Two cartridge heaters warm the stage of our vacuum probe station. They only give up their heat if something presses them into the copper block above them, and that is this part's job. Once the block is out on the bench, slackening the clamp must be enough to change a heater.

Heights are from the flat cooler face under the block. The part lies in a channel in the block, 21 mm wide, at least 49 mm long, with its roof at 4.2 mm. The heaters are 50 mm long and 4.4 mm across with their graphite foil, which covers the middle 46 mm. Their axes are at 4 mm, 6.5 mm either side of the middle.

Three M3 screws come down through the block on the middle line, 15 mm apart. They end 0.65 mm above the cooler, and sprung heads pull each with 108 N. The block reaches 450 °C, and the heaters run hotter. The part must not touch the cooler. Sixty are needed a year.

One bar under both heaters lets three screws on the middle line load them equally. It is milled from 304, because its threads must keep their hold at 450 °C, where copper's would creep.

The bar is 46 mm long, as long as the foil, and 20 mm wide in the 21 mm channel. Two grooves of 4.4 mm diameter, 2 mm deep, cradle the heaters. The bar's top then stays 0.4 mm below the channel's roof, so all the force reaches the heaters: 3 × 108 / (2 × 4 × 46) = 0.9 MPa on their sheaths. With the screws slack, a heater slides out endwise.

At 3.4 mm thick its back is 0.4 mm clear of the cooler, and the screws engage 3.1 mm without coming through. Between the heaters each screw bends its share of the bar with 108 × 13 / 4 = 351 N·mm. Through the screw hole that gives 351 / (12.3 × 3.4² / 6) = 15 MPa, which is little for this steel.

The part in FreeCAD (millimetres):

```python
"""Heater clamp. Stainless, so that its threads hold at 450 C; with its screws slack, a heater slides out.
z = 0 is the bar's top, which lies 3.8 above the cooler's face."""

import FreeCAD as App
import Part
from FreeCAD import Vector

HEATER_D = 4
HEATER_Y = 6.5
HEATER_Z = 4
LINER_D, HEATER_CLAMP_L, HEATER_CLAMP_W, HEATER_CLAMP_T, HEATER_CLAMP_R, HEATER_CLAMP_GAP = HEATER_D + 0.4, 46, 20, 3.4, 1, 0.4
HEATER_CLAMP_Z = HEATER_Z - HEATER_CLAMP_GAP / 2
HEATER_SCREW_PITCH = 15
SIDES = (-1, 1)

HEATER_SCREWS = [Vector(k * HEATER_SCREW_PITCH, 0, 0) for k in (-1, 0, 1)]


def drill(places, d, depth):
    """Holes that run from each place against its z."""
    return [Part.makeCylinder(d / 2, depth, place, Vector(0, 0, -1)) for place in places]


bar = Part.makeBox(HEATER_CLAMP_L, HEATER_CLAMP_W, HEATER_CLAMP_T,
                   Vector(-HEATER_CLAMP_L / 2, -HEATER_CLAMP_W / 2, -HEATER_CLAMP_T))
corners = [e for e in bar.Edges if e.BoundBox.ZLength > HEATER_CLAMP_T / 2]
bar = bar.makeFillet(HEATER_CLAMP_R, corners)

grooves = [Part.makeCylinder(LINER_D / 2, 2 * HEATER_CLAMP_L,
                             Vector(-HEATER_CLAMP_L, side * HEATER_Y, HEATER_Z - HEATER_CLAMP_Z),
                             Vector(1, 0, 0))
           for side in SIDES]
bar = bar.cut(grooves)
bar = bar.cut(drill(HEATER_SCREWS, 3, HEATER_CLAMP_T))  # M3

result = bar
Part.show(result)
```
